This cover closes a 150 × 86 mm opening in the side of a robot's base and carries the circuit board with the encoder backup cells on its inner face. It seats on a soft gasket of 202 × 134 mm, corners 8 mm, and is held by four M6 screws at 180 × 112 mm, all centred on the opening. The board is 124 × 68 mm. It stands on four press-in M3 standoffs with 4.2 mm shanks, at 114 × 58 mm on the same centre. To change cells a technician takes the cover off with the board on it. Protection is IP54, and boots and pallets will knock it. Make 300 a year.

The cover has to hold a gasket down between four screws, take knocks, and grip press-in standoffs. A flat plate of S235, 3 mm thick, does all three: mild steel flows round a pressed shank, where a hard sheet would crack or let go.

The outline is the gasket's, 202 × 134 with 8 mm corners, so no edge overhangs it. Four 6.6 mm holes take the M6 screws, and four of 4.2 mm take the standoffs. The board sits in the middle, so it passes the opening with 13 mm to spare at each end and 9 mm along each side, and comes out with the cover.

Everything is one laser-cut contour with round holes. There are no bends and no threads, and a new size needs no tool. Paint keeps off rust.

CAD program (FreeCAD, mm):

```python
"""Battery cover."""

import FreeCAD as App
import Part
from FreeCAD import Vector

M6_CLEAR = 6.6  # clearance to ISO 273


def corners(width, height):
    return [(sx * width / 2, sy * height / 2) for sx, sy in ((1, 1), (-1, 1), (-1, -1), (1, -1))]


SIDE_COVER = (202, 134)
CORNER_RADIUS = 8
COVER_SHEET = 3
COVER_HOLES = corners(SIDE_COVER[0] - 22, SIDE_COVER[1] - 22)
BOARD_HOLES = corners(114, 58)


def screw_holes(spots, d):
    return [Part.makeCylinder(d / 2, COVER_SHEET + 2, Vector(x, y, -1)) for x, y in spots]


plate = Part.makeBox(SIDE_COVER[0], SIDE_COVER[1], COVER_SHEET, Vector(-SIDE_COVER[0] / 2, -SIDE_COVER[1] / 2, 0))
upright = [e for e in plate.Edges if abs(e.CenterOfMass.z - COVER_SHEET / 2) < 1e-6]
plate = plate.makeFillet(CORNER_RADIUS, upright)

result = plate.cut(screw_holes(COVER_HOLES, M6_CLEAR) + screw_holes(BOARD_HOLES, 4.2))
Part.show(result)
```
